Pressing this frame opens a chip-programming socket. Sizes in mm, at rest: z from the board, x and y from the middle.

It drops 3 onto the base's corner blocks (top z 5.1, x 8.9 to 13.4, y to 12.5). On each side, up to 14 contact levers at 1.27 pitch, 0.3 thick, have round heads of 0.35 radius at y 10.2, z 11.95. Push them out to y 11.65, mostly early, and keep them apart.

Guides: base pockets x 10.02 to 12.1, y 5.47 to 7.97, below z 5.1; seat faces at y 6.78, x 9.95 to 10.85, up to z 11.3. Ledges to retain it: z 3.8, edge at x ±12.45, in channels 7.0 wide. Springs, 3.0 across, bear at z 12.1, x ±11.1, y ±10.3.

Leave the seat, x ±10.85, y ±7.6, open above. Two fingers press it, at worst with 100 N. 20,000 a year, to 105 °C.

The levers must open early and then stay nearly still, so each rail carries a cam with a curved face of 3.7 mm radius. It starts about 55 degrees from the vertical and ends about 2 degrees from it, which makes the contacts insensitive to the exact stop height. Fins about 0.75 mm wide stand between the levers, and a relief under the rail takes the rising heads.

Injection-moulded PPS with 40% glass insulates the levers and stays stiff when hot. The side windows open downward along the pull; only the legs need slides.

Four ribs, 1.15 mm thick and engaged over 8 mm, guide the frame with 0.08 mm of play. The two legs only retain it, by hooks that reach 0.25 mm under the ledges. With the play all on one side, the other hook still holds by over 0.1 mm. The legs are 0.5 mm thick at the root, which is rounded on its stretched inner side, and their single snap at assembly is the strain to test. Bending 0.25 mm over a length of 4.45 mm strains the root by 1.5 × 0.5 × 0.25 / 4.45² = 0.95%, half of the 1.9% or so at which this PPS breaks. Legs of 0.85 mm, flush with the frame's ends, with hooks of 0.35 mm would reach 2.3% and be likely to crack there. The underside at z 8.1 gives the 3 mm stroke, and the corners, around the spring pockets, take the 100 N.

The part in FreeCAD (millimetres):

```python
"""Frame."""

import math

import FreeCAD as App
import Part
from FreeCAD import Vector

PITCH = 1.27
PLACES = 14
DRAFT = 0.5
LENGTH, WIDTH, CORNER, WINDOW_X = 26.8, 25, 1, 8.9
CATCH_X, CATCH_Z = 12.45, 3.8  # ledge for the frame's hooks
SEAT_TOP = 11.3
MARK = 0.1
FRAME_Z, FRAME_TOP, RAIL_Z, BRIDGE_Z = 8.1, 16.5, 15, 10.4
OPENING_X, OPENING_Y = 11.05, 7.85
NOTCH_LOW, NOTCH_HIGH, NOTCH_FLARE = 2.4, 4.7, 28  # half widths at the inner face; degrees
GROOVE_W, GROOVE_Z, DIMPLE_X, DIMPLE_D = 2.4, 10, 12.4, 1.2
HOLE_D, HOLE_DEPTH, HOLE_X, HOLE_Y = 2.5, 2, 11.5, 10.55
CAM_Y, CAM_Z, CAM_NOSE, CAM_ROOT, CAM_R = 9.1, 12.1, 0.6, 2.2, 3.7  # opens early, then nearly dwells
FIN_T, FIN_W, FIN_Z, FIN_REACH = 0.75, 1, 11.5, 11.6
RELIEF_Y, RELIEF_Z = 12.05, 15.6  # room under the rail for the levers' heads
LEG_W, LEG_T, LEG_X, LEG_Z, LEG_R, HOOK = 6.4, 0.5, 12.55, 3.2, 0.6, 0.25  # thin enough to snap in; the hook reaches HOOK under its ledge
GUIDE_X, GUIDE_BACK, GUIDE_Y, GUIDE_T, GUIDE_W = 10.1, 11.9, 5.55, 1.15, 2.2  # the frame's four guide ribs, engaged over 8
SPRING_X = 11.1
SPRING_Y = 10.3
POCKET_D = 3.2
SPRING_Z = 2.1
SPRING_FITTED = 10
SIDES = (-1, 1)
SPRINGS = [(i * SPRING_X, j * SPRING_Y) for i in SIDES for j in SIDES]

SLOPE = math.tan(math.radians(DRAFT))
ORIGIN, UP = Vector(0, 0, 0), Vector(0, 0, 1)


def polygon(points):
    """Closed wire through the points."""
    corners = [Vector(*p) for p in points]
    return Part.makePolygon(corners + corners[:1])


def plan(inset=0):
    """Outline of base and frame; the bevelled corner marks pin 1."""
    x, y, r = LENGTH / 2 - inset, WIDTH / 2 - inset, CORNER - inset
    bevel = CORNER - inset * (2 - math.sqrt(2))
    s = r * (1 - math.sqrt(0.5))
    p = [Vector(*c) for c in (
        (-x + bevel, -y), (x - r, -y), (x, -y + r), (x, y - r),
        (x - r, y), (-x + r, y), (-x, y - r), (-x, -y + bevel))]
    return Part.Wire([
        Part.LineSegment(p[0], p[1]).toShape(),
        Part.Arc(p[1], Vector(x - s, -y + s), p[2]).toShape(),
        Part.LineSegment(p[2], p[3]).toShape(),
        Part.Arc(p[3], Vector(x - s, y - s), p[4]).toShape(),
        Part.LineSegment(p[4], p[5]).toShape(),
        Part.Arc(p[5], Vector(-x + s, y - s), p[6]).toShape(),
        Part.LineSegment(p[6], p[7]).toShape(),
        Part.LineSegment(p[7], p[0]).toShape(),
    ])


def rectangle(x1, y1, x2, y2, inset=0):
    """Outline between two corners, moved inwards by inset."""
    x1, y1, x2, y2 = x1 + inset, y1 + inset, x2 - inset, y2 - inset
    return polygon([(x1, y1, 0), (x2, y1, 0), (x2, y2, 0), (x1, y2, 0)])


def guide_plan(inset=0):
    """L-shaped outline of a guide rib below the frame."""
    x1, x2, x3 = GUIDE_X + inset, OPENING_X + inset, GUIDE_BACK - inset
    y1, y2, y3 = GUIDE_Y + inset, GUIDE_Y + GUIDE_T - inset, GUIDE_Y + GUIDE_W - inset
    return polygon([(x1, y1, 0), (x3, y1, 0), (x3, y3, 0), (x2, y3, 0), (x2, y2, 0), (x1, y2, 0)])


def tapered(outline, z, height):
    """Solid on outline(inset) at z, narrowing by DRAFT towards z + height."""
    start = outline(0).translated(Vector(0, 0, z))
    stop = outline(abs(height) * SLOPE).translated(Vector(0, 0, z + height))
    return Part.makeLoft([start, stop], True, True)


def prism(half, points):
    """Polygon of (y, z) points, extruded by half each way along X."""
    return Part.Face(polygon([(-half, y, z) for y, z in points])).extrude(Vector(2 * half, 0, 0))


def both_ends(shapes):
    """The shapes and their copies turned half a turn about Z."""
    return shapes + [s.rotated(ORIGIN, UP, 180) for s in shapes]


end = LENGTH / 2

# fins keep the levers apart through the whole stroke
top = FIN_T / 2
low = top - (RELIEF_Z - FIN_Z) * SLOPE
fin = Part.Face(polygon([
    (-low, FIN_REACH, FIN_Z), (low, FIN_REACH, FIN_Z),
    (top, FIN_REACH, RELIEF_Z), (-top, FIN_REACH, RELIEF_Z),
])).extrude(Vector(0, CAM_Y - FIN_REACH, 0))
fin = fin.makeFillet(0.3, [
    e for e in fin.Edges
    if e.CenterOfMass.z < FIN_Z + 0.01 and abs(e.CenterOfMass.x) > low / 2
])
fin = fin.cut(prism(WINDOW_X, [(CAM_Y + FIN_W, FIN_Z), (FIN_REACH, FIN_Z), (FIN_REACH, RAIL_Z - 1.2)]))
fins = [fin.translated(Vector((i - (PLACES - 2) / 2) * PITCH, 0, 0)) for i in range(PLACES - 1)]

nose = Vector(-WINDOW_X, CAM_Y + CAM_NOSE, CAM_Z)
root = Vector(-WINDOW_X, CAM_Y + CAM_ROOT, RAIL_Z)
chord = root - nose
sagitta = CAM_R - math.sqrt(CAM_R**2 - chord.Length**2 / 4)
crown = (nose + root) * 0.5 + Vector(0, chord.z, -chord.y) * (sagitta / chord.Length)
face = Part.Arc(nose, crown, root).toShape()
back = Part.makePolygon([
    root, Vector(-WINDOW_X, CAM_Y - 0.1, RAIL_Z), Vector(-WINDOW_X, CAM_Y, CAM_Z), nose])
cam = Part.Face(Part.Wire([face] + back.Edges)).extrude(Vector(2 * WINDOW_X, 0, 0))
cam = cam.multiFuse(fins).removeSplitter()

# tapered, with a round root
bend = LEG_R * (1 - math.sqrt(0.5))
root = Part.Arc(
    Vector(LEG_X - LEG_R, -LEG_W, FRAME_Z),
    Vector(LEG_X - bend, -LEG_W, FRAME_Z - bend),
    Vector(LEG_X, -LEG_W, FRAME_Z - LEG_R),
).toShape()
sides = Part.makePolygon([Vector(x, -LEG_W, z) for x, z in (
    (LEG_X, FRAME_Z - LEG_R), (LEG_X + 0.05, CATCH_Z), (CATCH_X - HOOK, CATCH_Z),
    (CATCH_X - HOOK, CATCH_Z - 0.15), (CATCH_X, LEG_Z), (LEG_X + LEG_T - 0.05, LEG_Z),
    (LEG_X + LEG_T, FRAME_Z), (LEG_X - LEG_R, FRAME_Z))])
leg = Part.Face(Part.Wire([root] + sides.Edges)).extrude(Vector(0, 2 * LEG_W, 0))
foot = LEG_W / 2 - (FRAME_Z - LEG_Z) * SLOPE
leg = leg.common(prism(LENGTH, [(-foot, LEG_Z), (foot, LEG_Z), (LEG_W / 2, FRAME_Z), (-LEG_W / 2, FRAME_Z)]))

# they run in the seat's lips above and in the base below
upper = tapered(
    lambda inset: rectangle(GUIDE_X, GUIDE_Y, GUIDE_BACK, GUIDE_Y + GUIDE_T, inset),
    FRAME_Z, SEAT_TOP - FRAME_Z)
lower = tapered(guide_plan, FRAME_Z, LEG_Z - FRAME_Z)
lower = lower.makeChamfer(0.1, [e for e in lower.Edges if e.CenterOfMass.z < LEG_Z + 0.01])
guide = upper.fuse(lower).removeSplitter()
guides = [guide, guide.mirror(ORIGIN, Vector(0, 1, 0))]

# flares outward, for tweezers
rise = FRAME_TOP - BRIDGE_Z
flare = math.tan(math.radians(NOTCH_FLARE)) * math.hypot(rise, NOTCH_HIGH - NOTCH_LOW) / rise
sections = []
for reach in (OPENING_X - end, end - OPENING_X):
    x, low, high = OPENING_X + reach, NOTCH_LOW + reach * flare, NOTCH_HIGH + reach * flare
    sections.append(polygon([(x, -low, BRIDGE_Z), (x, low, BRIDGE_Z), (x, high, FRAME_TOP), (x, -high, FRAME_TOP)]))
notch = Part.makeLoft(sections, True, True)

frame = tapered(plan, FRAME_Z, FRAME_TOP - FRAME_Z)
frame = frame.makeFillet(0.15, [e for e in frame.Edges if e.CenterOfMass.z > FRAME_TOP - 0.01])

# rounder edges under the fingers
radius = 1.1 / 2
y = WIDTH / 2 - radius
edge = Part.makeBox(2 * WINDOW_X, LENGTH / 2 - y, 1, Vector(-WINDOW_X, y, FRAME_TOP - 0.4))
edge = edge.cut(Part.makeCylinder(radius, 2 * WINDOW_X, Vector(-WINDOW_X, y, FRAME_TOP - 0.5), Vector(1, 0, 0)))
for tool in both_ends([edge]):
    frame = frame.cut(tool)

frame = frame.cut(tapered(
    lambda inset: rectangle(-OPENING_X, -OPENING_Y, OPENING_X, OPENING_Y, inset),
    FRAME_TOP, FRAME_Z - FRAME_TOP))
# side windows
frame = frame.cut(tapered(
    lambda inset: rectangle(-WINDOW_X, -WIDTH, WINDOW_X, WIDTH, inset),
    FRAME_Z, RAIL_Z - FRAME_Z))
relief = prism(WINDOW_X - 0.2, [
    (CAM_Y + CAM_ROOT, RAIL_Z), (RELIEF_Y, RAIL_Z),
    (RELIEF_Y - 0.4, RELIEF_Z), (CAM_Y + CAM_ROOT + 0.05, RELIEF_Z)])
for tool in both_ends([relief, notch]):
    frame = frame.cut(tool)
frame = frame.multiFuse(both_ends([cam, leg] + guides)).removeSplitter()

frame = frame.cut(Part.makeBox(LENGTH, GROOVE_W, 1, Vector(-LENGTH / 2, -GROOVE_W / 2, GROOVE_Z)))
for i in SIDES:
    base = Vector(i * DIMPLE_X, 0, GROOVE_Z - MARK)
    ring = Part.makeCylinder(DIMPLE_D / 2, MARK, base).cut(Part.makeCylinder(DIMPLE_D / 4, MARK, base))
    frame = frame.cut(ring)
for i in SIDES:
    for j in SIDES:
        base = Vector(i * HOLE_X, j * HOLE_Y, FRAME_TOP - HOLE_DEPTH)
        frame = frame.cut(Part.makeCylinder(HOLE_D / 2, HOLE_DEPTH, base))
depth = SPRING_Z + SPRING_FITTED - FRAME_Z
for x, y in SPRINGS:
    frame = frame.cut(Part.makeCone(POCKET_D / 2, POCKET_D / 2 - depth * SLOPE, depth, Vector(x, y, FRAME_Z)))

result = frame
Part.show(result)
```
